The hub joins a robot's upper arm to its shoulder gearbox. Origin: where the two axes cross; z toward the gearbox, x along the arm, y down.

- Gearbox face at z = 42: Ø20 recess 4 deep; on Ø31.5, seven M6 threads and, at 45°, a Ø5 dowel, all 45° apart. A Ø42.6 washer plate, 3 thick, lies under the screw heads.
- Hardened seal sleeve, bore 48.92, pressed on, z = 30 to 41.
- A fixed collar, bore 51, begins at z = 29; the hub must turn clear of it.
- Arm tube Ø42, its end at x = 24; a Ø3 pin from above at x = 44.
- A Ø4 gauge pin parallel to z, 36 from the axis and 50° above the arm.
- A cap with a Ø44 plug, 7 long, closes the open end at z = -28; a screwdriver must lift it.
- Peak: 179 N m, with 630 N across the arm at x = 385.
- 600 a year.

Two hollow barrels meet at right angles. Milled from solid, most of the metal would be chips, so A356 is investment-cast with both hollows, and only seats and holes are machined.

The main barrel is 54 across with a 43 bore, which admits the washer plate and a socket key. Its floor is 11 thick. Seven M6 at 15 kN each hold 7 × 15,000 × 0.15 × 0.01575 = 248 N m by friction, so the dowel only sets the angle.

The arm socket grips 26 mm of tube. The bending moment at its mouth, 630 × 0.335 = 211 N m, puts 211,000 / (π × 21² × 26) = 5.9 MPa of shear in the bond. The cross pin holds the angle while it cures.

A lug 26 long on top carries the reamed gauge hole, and a notch 8 x 1.5 in the open rim takes the screwdriver.

CAD program (CadQuery, mm):

```python
"""Hub. Seven M6 of class 12.9, at 15 kN each, hold 250 Nm by friction; the dowel only clocks it. The arm is mastered on the reamed hole in its lug."""

from math import cos, radians, sin
import cadquery as cq

SLIP = 0.04
GLUE = 0.1
LEAD = 0.5
CLEAR = {2.5: 2.9, 3: 3.4, 4: 4.5, 5: 5.5, 6: 6.6, 8: 9, 10: 11}
OUTPUT_AT = 42
OUTPUT_PILOT = 20
OUTPUT_PCD = 31.5
OUTPUT_DOWEL = 5
HUB, HUB_NECK, HUB_BORE, HUB_FLOOR, HUB_PILOT = (54, -28, 28), 49, 43, 31, 3
HUB_SOCKET, HUB_BLEND, HUB_SEAT = (48, 50), (50, 52, 12, 38), 24
CAP_PLUG = (44, 7)
PRY_NOTCH = (8, 1.5)
ZERO_AT = (36, -50)
ZERO_PIN = 4
ZERO_LUG = (10, 26)
TUBE_D = 42
TUBE_PIN, TUBE_PINS_AT = (3, 6), (44, 354)  # diameter and length; from above, the first in this hub, the second in the fitting at the tube's far end; they hold the angle between the two while the bonds cure


def polar(radius, angle):
    return radius * cos(radians(angle)), radius * sin(radians(angle))


def ring_of(diameter, count, start=0):
    return [polar(diameter / 2, start + k * 360 / count) for k in range(count)]


def barrel(diameter, start, end):
    """A cylinder on the z axis between two heights."""
    return cq.Workplane("XY", origin=(0, 0, start)).circle(diameter / 2).extrude(end - start)


def drilled(diameter, points, start, end):
    """Flat-ended holes along z."""
    return cq.Workplane("XY", origin=(0, 0, start)).pushPoints(points).circle(diameter / 2).extrude(end - start)


OUTPUT_PIN, *OUTPUT_HOLES = ring_of(OUTPUT_PCD, 8, 45)
ZERO_HOLE = polar(*ZERO_AT)


def hub_casting():
    """Barrel and arm socket, blended into each other, with the lug for the gauge pin on top."""
    blend = cq.Sketch().rect(HUB_BLEND[1], HUB_BLEND[0]).vertices().fillet(HUB_BLEND[2]).reset()
    socket = cq.Sketch().rect(HUB_SOCKET[0], HUB_SOCKET[0]).vertices().fillet(HUB_SOCKET[0] / 2 - 0.5).reset()
    lug = (
        cq.Workplane("XY")
        .center(*polar(ZERO_AT[0] / 2, ZERO_AT[1]))
        .slot2D(ZERO_AT[0] + ZERO_LUG[0], ZERO_LUG[0], ZERO_AT[1])
        .extrude(ZERO_LUG[1])
    )
    return (
        cq.Workplane("YZ")
        .placeSketch(
            blend,
            socket.moved(cq.Location(cq.Vector(0, 0, HUB_BLEND[3]))),
            socket.moved(cq.Location(cq.Vector(0, 0, HUB_SOCKET[1]))),
        )
        .loft(ruled=True)
        .union(barrel(*HUB))
        .union(lug)
    )


HUB_SPIGOT = (OUTPUT_PILOT - SLIP, OUTPUT_AT, OUTPUT_AT + HUB_PILOT)
CAP_SEAT = (CAP_PLUG[0], HUB[1], HUB[1] + CAP_PLUG[1] + 1)

neck = barrel(HUB_NECK, HUB[2], OUTPUT_AT).faces(">Z").edges().chamfer(LEAD)
spigot = barrel(*HUB_SPIGOT).faces(">Z").edges().chamfer(LEAD)
tube = cq.Workplane("YZ", origin=(HUB_SEAT, 0, 0)).circle((TUBE_D + GLUE) / 2).extrude(HUB_SOCKET[1] - HUB_SEAT)
tube_pin = cq.Workplane("XZ", origin=(TUBE_PINS_AT[0], 0, 0)).circle(TUBE_PIN[0] / 2).extrude(HUB[0])
pry_notch = cq.Workplane("XY", origin=(0, -HUB[0], HUB[1])).box(
    PRY_NOTCH[0], HUB[0], PRY_NOTCH[1], centered=(True, False, False)
)

part = (
    hub_casting()
    .union(neck)
    .union(spigot)
    .cut(barrel(HUB_BORE, HUB[1], HUB_FLOOR))
    .cut(barrel(*CAP_SEAT))
    .cut(tube)
)
part = part.faces(">X").edges(cq.selectors.RadiusNthSelector(0)).chamfer(LEAD)
part = part.faces("<Z").edges(cq.selectors.RadiusNthSelector(0)).chamfer(LEAD)

result = (
    part.cut(drilled(CLEAR[6], OUTPUT_HOLES, HUB_FLOOR, OUTPUT_AT))
    .cut(drilled(OUTPUT_DOWEL, [OUTPUT_PIN], HUB_FLOOR, OUTPUT_AT))
    .cut(drilled(ZERO_PIN, [ZERO_HOLE], 0, ZERO_LUG[1]))
    .cut(tube_pin)
    .cut(pry_notch)
)
```
